The hollow uprights of a machine's bridges are open at the top, at about chest height, and some carry cables inside. Each needs a lid.

- The upright measures 90 x 30 mm outside. The two corners on its outer side are rounded to 2 mm.
- Two M3 threads in its end lie 38 mm to each side of the middle and 25 mm from the inner face.
- The lid keeps dropped screws out and carries no load beyond a resting hand.
- Hands brush over it, so edges must not cut, and it must come off with a hex key.
- 240 a year, in indoor air.

With no load to speak of, a flat piece of 1.5 mm aluminium is enough. It has the upright's own outline, 90 x 30 mm, so no edge stands proud for a sleeve to catch on. All four corners have a 2 mm radius. That matches the upright's outer corners and blunts the other two.

Two 3.4 mm holes take M3 button screws, whose low round heads suit a place where hands pass.

The lid is laser cut from 5052-H32. Tumbling takes the burr off the cut edges, which matters more here than on a hidden part, and anodising follows. Folded edges would add a bending step and close the opening no better.

CAD program (FreeCAD, mm):

```python
"""Upright cap."""

import FreeCAD as App
import Part
from FreeCAD import Vector

DOWN = Vector(0, 0, -1)
BOTH = (-1, 1)
CLEARANCE = {3: 3.4, 4: 4.5, 5: 5.5, 6: 6.6, 8: 9}
SHEET = 1.5
UPRIGHT_T = 30
UPRIGHT_W = 90

UPRIGHT_PORTS = [(s * (UPRIGHT_W / 2 - 7), UPRIGHT_T - 5) for s in BOTH]
UPRIGHT_CAP_HOLES = [
    Part.makeCylinder(CLEARANCE[3] / 2, SHEET, Vector(y, z, SHEET), DOWN) for y, z in UPRIGHT_PORTS
]

cap = Part.makeBox(UPRIGHT_W, UPRIGHT_T, SHEET, Vector(-UPRIGHT_W / 2, 0, 0))
cap = cap.makeFillet(2, [e for e in cap.Edges if e.BoundBox.ZLength > SHEET / 2])
cap = cap.cut(UPRIGHT_CAP_HOLES)

result = cap
Part.show(result)
```
